We need the sheet that closes the back of a printing machine's base, 30 a year, for indoor use. It is flush with the machine's ends, 2,700 mm apart, and runs from 100 to 715 mm above the floor. Seen from behind, and measured from the machine's middle and the floor, it leaves openings for two lift-off panels of 1,060 × 460, centred 620 left and right at 420 up, which people reach through. It also carries four fittings held by nuts: a main switch M22 with a plate 64 across, 1,200 right and 600 up; an air inlet M16, 1,200 right and 340 up; a mains gland M25, 1,200 right and 260 up; and a cable gland M16, 1,200 left and 560 up. Behind it are spot welded a ledge above and below each opening, for the panels, and four angles along its top and bottom, which are screwed to the frame, and hold the sheet and earth it.

The sheet carries little, so 1.5 mm DC01 is enough, powder coated once the ledges and angles are welded on, as spot welds need bare steel. The angles take the screws, so the sheet needs no holes for them. Their faces are masked from the powder at those screws, as the sheet carries the mains fittings and has its earth only by that way. Every feature is an outline or a hole, so the laser cuts it all in one go and it stays flat.

The openings are 1,064 × 464, which leaves a 2 mm gap round each panel. That keeps 176 mm of sheet between them, 198 at each end, 63 above and 88 below. The main switch's plate then clears the opening beside it by 16 mm.

The holes are 0.4 mm over their threads: 22.4, 25.4 and twice 16.4. Nuts clamp the fittings, so the holes need no closer fit.

Hands pass the outline and the openings, so those edges are broken 0.25 mm on both sides, which also helps the coating to hold there. The four holes are left sharp, as the fittings cover them.

CAD program (CadQuery, mm):

```python
"""Rear skin."""

import cadquery as cq

HALF_L = 1350
BOTTOM_Z = 100
WAIST_Z = 715
SHEET = 1.5
SHEET_BREAK = 0.25  # the sheet is deburred before it is welded and coated; smaller holes are covered by their fittings, and stay sharp
PANEL, PANEL_GAP = (1060, 460), 2
PANEL_X = 620
PANEL_Z = 420
INLETS = {"Main switch": (22.4, (1200, 600)), "Mains gland": (25.4, (1200, 260)), "Air inlet": (16.4, (1200, 340)), "Pendant gland": (16.4, (-1200, 560))}

panel_openings = (
    cq.Workplane("XZ")
    .pushPoints([(-PANEL_X, PANEL_Z), (PANEL_X, PANEL_Z)])
    .rect(*[s + 2 * PANEL_GAP for s in PANEL])
    .extrude(-SHEET)
    .edges("|Y")
    .fillet(1.5)
)

skin = (
    cq.Workplane("XY", origin=(0, 0, BOTTOM_Z))
    .box(2 * HALF_L, SHEET, WAIST_Z - BOTTOM_Z, centered=(True, False, False))
    .cut(panel_openings)
    .faces("<Y or >Y")
    .edges()
    .chamfer(SHEET_BREAK)
)

for d, spot in INLETS.values():
    skin = skin.cut(cq.Workplane("XZ").center(*spot).circle(d / 2).extrude(-SHEET))

result = skin
```
